Design the shaft that turns a welding clamp's arm through 135°. Datum: shaft axis and centre plane; distances in mm, the same on both sides.

- Arm hubs: 28 J7 square sockets, from 38 to 70 off centre. Flats must be level when the toggle is at dead centre.
- Needle bearings for a 35 journal, 15.5 to 31.5; lip seals 32.7 to 36.7.
- Thrust washers, Ø45.5, present faces at 14.29.
- Drive: a link eye, R14 and 15 thick, on centre. Its pin is 42 from the axis, and leans 2.7° behind upright at dead centre. The pin's press seats are Ø18 on the left and Ø20.5 on the right.
- Two Ø36 rollers at the link's other end, 40 from the pin, start 8.4 off centre and must be cleared.
- The rollers run up and down the front face of a track, which stands 60 behind the axis.
- Loads: 3,000 N·m static, possibly on one end; 71.4 kN at the pin.
- Quantity: 1,000 a year.

One end may carry all 3,000 N·m. Taking only the 28 mm circle inside the square, the shear stress is 16 × 3,000,000 / (π × 27.98³) = 697 MPa. So I use 42CrMo4, hardened through to 54 HRC.

Crank and shaft are one piece, which leaves no joint to carry the torque. The crank's eye reaches 59 mm from the axis while the ends are only 34 mm across, so a forged blank saves most of the cutting. Turning, milling, hardening and grinding follow.

The crank is 28.4 mm wide and runs between the washers with 0.09 mm a side. A 15.3 mm slot takes the link and leaves two cheeks of 6.55 mm. The leading flank is hollowed to R25 to clear the rollers.

The square's corners are turned to 34 mm, and a short cone leads up to the 35 mm journal, so bearings and seals slide on unharmed. Roots have 0.76 mm radii, so sockets need a 0.8 mm chamfer.

The model, in OpenSCAD:

```openscad
// Output shaft. Its axis is z, with the centre plane at z = 0 and the right end at +z; the crank is drawn along +x, not upright.

$fn = 96;
EPS = 0.01;

PIVOT_X = 42;
CRANK = 42;  // centre distances
LINK = 40;
CLOSED_TILT = asin((PIVOT_X - LINK) / CRANK);  // the crank's lean at dead centre
SQUARE = 27.98;
SQUARE_LENGTH = 32;
SQUARE_CORNERS_D = 34;
SQUARE_CHAMFER = 1;
JOURNAL_D = 35;
JOURNAL_END = 38;
JOURNAL_LEAD = 1.5;  // a cone from the square's corners leads the needles and the lip on
SHAFT_END = JOURNAL_END + SQUARE_LENGTH;
CENTRE_HOLE_D = 4;
ROOT_R = 0.762;  // a stock cutter's corner, at every root of the hardened shaft
HUB_R = 22.5;
CRANK_EYE_R = 17;
CRANK_HALF = 14.2;
CRANK_WAIST_R = 25;
CRANK_SLOT_FLOOR = 15;
LINK_THICK = 15;
LINK_PLAY = 0.3;
CRANK_SLOT = LINK_THICK + LINK_PLAY;
CRANK_BORES = [18, 20.5];

// Points on an arc about c, from angle a0 to a1, both ends included.
function arc(c, r, a0, a1) =
    let (n = ceil($fn * abs(a1 - a0) / 360))
    [for (i = [0:n]) let (a = a0 + (a1 - a0) * i / n) c + r * [cos(a), sin(a)]];

// The points without the first and the last.
function inner(points) = [for (i = [1:len(points) - 2]) points[i]];

// The two bores of a fork about z = 0, the smaller below, each with a lead-in outside.
module cheek_bores(bores, half) {
    small = bores[0] / 2;
    large = bores[1] / 2;
    c = 0.3;
    rotate_extrude()
        polygon([
            [0, -half - EPS], [small + c, -half - EPS], [small + c, -half], [small, c - half], [small, 0],
            [large, 0], [large, half - c], [large + c, half], [large + c, half + EPS], [0, half + EPS]
        ]);
}

// Its leading flank is hollow, and clears the rollers.
module crank_outline() {
    lean = acos((HUB_R - CRANK_EYE_R) / CRANK);
    a = HUB_R + CRANK_WAIST_R;
    b = CRANK_EYE_R + CRANK_WAIST_R;
    x = (a^2 - b^2 + CRANK^2) / (2 * CRANK);  // the hollow's centre
    y = sqrt(a^2 - x^2);
    polygon(concat(
        arc([CRANK, 0], CRANK_EYE_R, -lean, atan2(y, x - CRANK)),
        inner(arc([x, y], CRANK_WAIST_R, atan2(-y, CRANK - x), atan2(-y, -x))),
        arc([0, 0], HUB_R, atan2(y, x), 360 - lean)
    ));
}

// One of the square's flats, rounded at its root and chamfered at the end.
module flat_cutter() {
    rotate([90, 0, 0])
        linear_extrude(height = SQUARE, center = true)
            polygon(concat(
                [[SQUARE / 2, SHAFT_END - SQUARE_CHAMFER]],
                arc([SQUARE / 2 + ROOT_R, JOURNAL_END + ROOT_R], ROOT_R, 180, 270),
                [
                    [SQUARE, JOURNAL_END],
                    [SQUARE, SHAFT_END + EPS],
                    [SQUARE / 2 - SQUARE_CHAMFER - EPS, SHAFT_END + EPS]
                ]
            ));
}

centre_deep = CENTRE_HOLE_D / 2 / tan(30);

module half_shaft() {
    difference() {
        // The journal with its lead-in, the square's corners and the centre hole
        rotate_extrude()
            polygon(concat(
                [
                    [0, 0],
                    [JOURNAL_D / 2 + ROOT_R, 0],
                    [JOURNAL_D / 2 + ROOT_R, CRANK_HALF - EPS]
                ],
                inner(arc([JOURNAL_D / 2 + ROOT_R, CRANK_HALF + ROOT_R], ROOT_R, 270, 180)),
                [
                    [JOURNAL_D / 2, CRANK_HALF + ROOT_R],
                    [JOURNAL_D / 2, JOURNAL_END - JOURNAL_LEAD],
                    [SQUARE_CORNERS_D / 2, JOURNAL_END],
                    [SQUARE_CORNERS_D / 2, SHAFT_END - SQUARE_CHAMFER],
                    [SQUARE_CORNERS_D / 2 - SQUARE_CHAMFER, SHAFT_END],
                    [CENTRE_HOLE_D / 2, SHAFT_END],
                    [0, SHAFT_END - centre_deep]
                ]
            ));
        // Four flats, rounded at their roots
        for (side = [0:3])
            rotate([0, 0, 90 * side - CLOSED_TILT])
                flat_cutter();
    }
}

difference() {
    union() {
        half_shaft();
        mirror([0, 0, 1])
            half_shaft();
        // The crank, whose faces bear on the thrust washers
        linear_extrude(height = 2 * CRANK_HALF, center = true)
            crank_outline();
    }
    // The crank is forked for the link
    rotate([90, 0, 0])
        linear_extrude(height = 2 * HUB_R, center = true)
            translate([CRANK_SLOT_FLOOR, -CRANK_SLOT / 2])
                offset(r = ROOT_R)
                    offset(delta = -ROOT_R)
                        square([CRANK + CRANK_EYE_R, CRANK_SLOT]);
    translate([CRANK, 0, 0])
        cheek_bores(CRANK_BORES, CRANK_HALF);
}
```
